- Stops a sliding steel carrier from turning inside a cylinder tube while a ball screw drives it.
- The tube's bore is 120.1 mm and its wall 10 mm. The wall may be drilled from outside. A welded sleeve, 175 mm across, covers its lowest 165 mm; a 16 mm hole in the sleeve, 80 mm from the lower seating face, lets a screw through.
- The carrier is 70 mm long and 119 mm in diameter. Its slot is 16.2 mm wide, with its floor 48 mm from the axis.
- Distances from the tube's lower seating face: the carrier's rear end works from 108 to 958 mm, and reaches 1026 mm in a crash. Fixed parts leave room from 27 to 1040 mm.
- Torque up to 80 N m in both directions; sliding speed to 700 mm/s; greased.
- Should be replaceable when worn. 36 a year.

Wear should fall on the cheap, replaceable piece, so the key is brass C360 against the steel carrier. Drawn flat of 16 × 10 mm already has good sliding faces and needs only sawing and tapping.

The 16 mm width leaves 0.2 mm of play in the slot. Resting on its two back edges in the round bore, the key reaches in to 49.5 mm from the axis, 1.5 mm clear of the slot's floor.

The torque acts at a mean radius of 54 mm: 80 / 0.054 = 1.5 kN. Over 70 × 9.4 mm of flank that is about 2.3 MPa.

At 975 mm long it can lie from 60 to 1035 mm. It covers the whole working stroke, still holds the carrier's last 9 mm in a crash, and stays 5 mm short of the fixed parts.

Six M6 threads take screws from outside, the lowest through the sleeve's hole. If one screw carried all 1.5 kN, it would see about 75 MPa in shear.

The model, in build123d:

```python
"""Guide key. Its lower end is z = 0, 60 above the tube's lower seating face; GUIDE_AT and GUIDE_SCREWS count from a point 770 below that face."""

import math
from build123d import *

def sin(a):
    return math.sin(math.radians(a))


def cos(a):
    return math.cos(math.radians(a))


GUIDE_W = 16
GUIDE_H = 10
GUIDE_AT = 830
GUIDE_L = 975
GUIDE_SCREWS = range(GUIDE_AT + 20, GUIDE_AT + GUIDE_L, 185)
LOW = (Align.CENTER, Align.CENTER, Align.MIN)


def radial(angle, r, z):
    """A place on a round wall, with its z pointing outward."""
    return Plane(origin=(r * cos(angle), r * sin(angle), z), x_dir=(0, 0, 1), z_dir=(cos(angle), sin(angle), 0)).location


with BuildPart() as key:
    Box(GUIDE_W, GUIDE_H, GUIDE_L, align=LOW)
    with Locations(*[radial(90, GUIDE_H / 2, s - GUIDE_AT) for s in GUIDE_SCREWS]):
        Hole(3)

result = key.part
```
